At each corner of a treadmill deck, something must hold the end of a roller's fixed axle and let it be adjusted.

- It stands on a steel side member 25 mm wide, whose edges are rounded to 4 mm, and is welded there.
- The axle end is 15 mm in diameter, its axis 23.5 mm above the member's top face.
- An M6 bolt, running lengthwise at axis height, is threaded through the axle. Its head, on a 12 mm washer, bears on this part.
- The axle's axis moves between 20 and 32 mm from the face under the washer.
- The belt pulls each axle end away from the bolt's head with up to 600 N.
- With the bolt out, the roller must lift straight up.
- 200,000 a year; the same part serves all four corners.

The axle has to be carried from below, held back by its bolt and left free above. A channel standing on end does all three. Its back takes the bolt through a 6.6 mm hole, and its two flanges carry the axle on level ledges 7.5 mm below the axis.

The ledges run out to 44 mm from the back and are level to 42 mm, where their rounded ends begin, so the axle still has 10 mm of support beyond its far setting. For the first 12 mm the flanges keep their full height and stiffen the back where the bolt pulls. From there on they are cut down to the ledge, and the roller lifts out.

The part is stamped from 2.5 mm S235 in a progressive die. It is 24 mm wide, to stand within the 25 mm member, and symmetrical, so one tool makes all four corners. Its flanges stand over the member's rounded edges, so the weld along each has to fill a groove that opens to 2 mm.

The model, in CadQuery:

```python
"""Roller bracket. A channel on end: the axle lies on its open ledges, and its back takes the head of the adjusting bolt.

z = 0 is the axle's axis, 23.5 above the side member's top face; y = 0 is the face under the washer.
FRAME_Z and ROLLER_Z are heights of the member's middle and the axle's axis from the deck's pivot.
"""

import cadquery as cq

FRAME_W = 25
FRAME_H = 38
FRAME_Z = -5
FRAME_TOP = FRAME_Z + FRAME_H / 2
ROLLER_BRACKET_T = 2.5
ROLLER_Z = 37.5
BEARING_BORE = 15
SLOT_START = 20
TAKE_UP = 12


def channel(half, leg, t, start, end):
    """An upright channel with its back on y = 0 and its legs along +y."""
    centered = (True, False, False)
    inside = (
        cq.Workplane("XY", origin=(0, t, start))
        .box(2 * (half - t), leg - t, end - start, centered=centered)
        .edges("|Z and <Y")
        .fillet(t)
    )
    return (
        cq.Workplane("XY", origin=(0, 0, start))
        .box(2 * half, leg, end - start, centered=centered)
        .edges("|Z and <Y")
        .fillet(2 * t)
        .cut(inside)
    )


low, ledge, top, length, t = FRAME_TOP - ROLLER_Z, -BEARING_BORE / 2, 13, SLOT_START + TAKE_UP + 12, ROLLER_BRACKET_T
side = (
    cq.Workplane("YZ")
    .polyline([(0, low), (length, low), (length, ledge), (12, ledge), (12, top), (0, top)])
    .close()
    .extrude(FRAME_W, both=True)
    .edges(cq.selectors.NearestToPointSelector((0, 12, ledge)))
    .fillet(3)
    .edges(cq.selectors.NearestToPointSelector((0, length, ledge)))
    .fillet(2)
    .edges(cq.selectors.NearestToPointSelector((0, 12, top)))
    .fillet(2)
)
bolt_hole = cq.Workplane("XZ").circle(6.6 / 2).extrude(-t)

bracket = channel(FRAME_W / 2 - 0.5, length, t, low, top).intersect(side).cut(bolt_hole)

result = bracket
```
